- Carries the idler of a toothed belt at the free end of a beam, and sets the belt's tension.
- Datum: on the beam's top, midway between two M3 threads that stand 19 mm apart across it. x right, y toward the beam's root, z up.
- Beam: 30 mm wide, ends at y -34.
- Idler: turns about an upright M4 screw at x 10, nominally y -20. Its bottom is at z 10.5, and the belt's middle at z 17.
- Adjustment: about 5 mm along the beam, most of it away from the root.
- A switch begins at y 12; a guard's inner faces are at x -15 and x 25.
- Load: 65 N in each run of belt, 130 N toward the root.
- Dry, under a cover; 200 a year.

The idler's bottom leaves 10.5 mm above the beam, and a flat plate of 5 mm fits there with room for the screw heads. It is laser-cut from 6061, tapped once and anodised.

Two slots along the beam, 3.6 mm wide with 6 mm between their end centres, let the whole plate slide. The belt is tensioned by pulling the plate forward before the M3 screws are tightened. No separate tensioner is needed.

The 130 N acts 17 mm above the beam and tips the plate about its rear edge, 7 mm behind the screws when it is fully forward: 130 x 17 / 7 = 316 N, or 158 N a screw. Friction has to hold the 130 N, and all of it falls on the right screw, because the idler stands 0.5 mm outside it: 130 x 19.5 / 19 = 133 N. Clamped at about 1 kN, with a friction coefficient of 0.15, that screw holds some 150 N, which leaves only 12% in hand. Both screws are therefore tightened to 0.9 N m, which gives about 1.5 kN and 225 N each, with an M3 washer under each head to spread the load beside the slot.

With the idler in its nominal place the rear edge is 2 mm short of the switch, so the plate may go back only 2 mm of the 3 mm that the slots allow. With 3 mm forward, that makes the 5 mm of adjustment. To the right the plate overhangs the beam by 3 mm, which leaves 6 mm of metal beside the idler's thread.

The part in build123d (millimetres):

```python
"""Y idler plate. The brief's datum lies at x 50, y -4, z 437 here; the axes point the same way."""

import math
from build123d import *

UP = (0, 0, 1)


def grid(us, vs):
    return [(u, v) for u in us for v in vs]


def pair(middle, apart):
    return middle - apart / 2, middle + apart / 2


PITCH = {2.5: 0.45, 3: 0.5, 4: 0.7, 5: 0.8, 6: 1, 8: 1.25}
tension = 6
boom_x = 50
boom_z = 407
boom_w = 30
boom_h = 60
boom_left, boom_right = pair(boom_x, boom_w)
boom_under, boom_top = pair(boom_z, boom_h)
y_belt_x = 60
y_idler_y = -24
y_idler_t, y_idler_screws = 5, grid(pair(boom_x, 19), [-4])


def XY(z):
    return Plane.XY.offset(z)


def facing(point, way):
    return Plane(point, z_dir=way).location


def outline(corners, mode=Mode.ADD):
    """A polygon; a third number rounds that corner."""
    ends = []
    for before, here, after in zip(corners[-1:] + corners[:-1], corners, corners[1:] + corners[:1]):
        p, r = Vector(*here[:2]), here[2] if len(here) > 2 else 0
        a, b = (Vector(*before[:2]) - p).normalized(), (Vector(*after[:2]) - p).normalized()
        half = math.radians(a.get_angle(b)) / 2
        reach = r / math.tan(half)
        ends.append((p + a * reach, p + (a + b).normalized() * (r / math.sin(half) - r) if r else None, p + b * reach))
    edges = []
    for (start, middle, end), (following, _, _) in zip(ends, ends[1:] + ends[:1]):
        if middle is not None:
            edges.append(Edge.make_three_point_arc(start, middle, end))
        if (following - end).length > 1e-6:
            edges.append(Edge.make_line(end, following))
    face = Face(Wire(edges))
    add(face if face.normal_at().Z > 0 else -face, mode=mode)


def rectangle(us, vs, r=0, mode=Mode.ADD):
    outline([(us[0], vs[0], r), (us[1], vs[0], r), (us[1], vs[1], r), (us[0], vs[1], r)], mode)


def rods(points, way, d, length, mode=Mode.ADD):
    with Locations(*[facing(p, way) for p in points]):
        Cylinder(d / 2, length, align=(Align.CENTER, Align.CENTER, Align.MIN), mode=mode)


def cones(points, way, d0, d1, length, mode=Mode.SUBTRACT):
    with Locations(*[facing(p, way) for p in points]):
        Cone(d0 / 2, d1 / 2, length, align=(Align.CENTER, Align.CENTER, Align.MIN), mode=mode)


def deeper(points, way, by):
    return [Vector(p) + Vector(way) * by for p in points]


hole_table = []  # the holes drilled so far, as a drawing's table lists them


def holes(points, way, d, length, blind=False, lead_in=0, **more):
    """Plain holes; a blind one ends in the drill's point."""
    hole_table.extend(dict(at=Vector(p), way=Vector(way), d=d, length=length, blind=blind, lead_in=lead_in, **more) for p in points)
    rods(points, way, d, length, Mode.SUBTRACT)
    if blind:
        core, deep = d - more.get("pitch", 0), length + 3 * more.get("pitch", 0)
        rods(points, way, core, deep, Mode.SUBTRACT)
        cones(deeper(points, way, deep), way, core, 0, core / 2 / math.tan(math.radians(59)))
    if lead_in:
        cones(points, way, d + 2 * lead_in, d, lead_in)


def tapped_holes(points, way, size, length, blind=False, pitch=None):
    holes(points, way, size, length, blind, pitch=pitch or PITCH[size])


with BuildPart() as p:
    with BuildSketch(XY(boom_top)):
        rectangle((boom_left, y_belt_x + 8), (y_idler_y - 8, 6), 3)
        with Locations(*y_idler_screws):
            SlotCenterToCenter(tension, 3.6, rotation=90, mode=Mode.SUBTRACT)
    extrude(amount=y_idler_t)
    tapped_holes([(y_belt_x, y_idler_y, boom_top)], UP, 4, y_idler_t)

result = p.part
```
